A chromed steel rod, 36 f7, slides out of an electric press cylinder at up to 83 mm/s over a 350 mm stroke, and this part guides it. It sits in a 44 mm bore, 37 mm deep, in an aluminium front plate, with a wiper beyond its outer end. Grease arrives through a single 5 mm hole in the plate, 33 mm from the inner end, and has to reach the rod all round. The cylinder has no rated side load; lying down, the bush carries only its share of the weight of rod and tool. The air is dry and dusty. The plant builds 300 cylinders a year, with one of these in each.

Slow sliding on hard chrome with occasional grease suits phosphor bronze. I turn it from cast tube, with bore, seat and grooves in one chucking so that they run true. It uses the full 37 mm of depth, since length keeps the rod straight.

It is pressed in with 0.08 mm of interference on 44 mm. That closes the bore by about 0.04, so I turn the bore to 36.04 and it ends at 36.00.

The plate feeds grease at one point only. An outer groove at 33 mm carries it round, two 2.5 mm holes take it through the wall, and an inner groove spreads it on the rod. A second inner groove at 12 mm stores what the rod drags along. All grooves are 3 mm wide and 0.8 deep, and both ends are chamfered for pressing.

CAD program (CadQuery, mm):

```python
"""Rod bush. Grease passes from the outer groove through two holes to the inner one; the rod carries it on to a second."""

import cadquery as cq

LEAD_IN = 0.5
FRONT_BOSS_H = 26
BUSH_D, BUSH_L, BUSH_PRESS, BUSH_CLOSE = 44, 37, 0.08, 0.04  # the bore is turned wide by what pressing closes it
FEED_Z = 7
FEED_D = 2.5
GREASE_GROOVE_W, GREASE_GROOVE_DEPTH, STORE_GROOVE_AT = 3, 0.8, 12
FEED_GROOVE_AT = FRONT_BOSS_H + FEED_Z
ROD_D = 36


def ring(outside, inside, z0, z1):
    return (
        cq.Workplane("XY", origin=(0, 0, z0))
        .circle(outside / 2)
        .circle(inside / 2)
        .extrude(z1 - z0)
    )


half, deep = GREASE_GROOVE_W / 2, 2 * GREASE_GROOVE_DEPTH
bush = (
    ring(BUSH_D + BUSH_PRESS, ROD_D + BUSH_CLOSE, 0, BUSH_L)
    .faces("<Z or >Z")
    .edges()
    .chamfer(LEAD_IN)
)
bush = bush.cut(ring(BUSH_D + deep, BUSH_D - deep, FEED_GROOVE_AT - half, FEED_GROOVE_AT + half))
for z in (FEED_GROOVE_AT, STORE_GROOVE_AT):
    bush = bush.cut(ring(ROD_D + deep, ROD_D - deep, z - half, z + half))
bush = bush.cut(
    cq.Workplane("XZ")
    .center(0, FEED_GROOVE_AT)
    .circle(FEED_D / 2)
    .extrude(BUSH_D, both=True)
)

result = bush
```
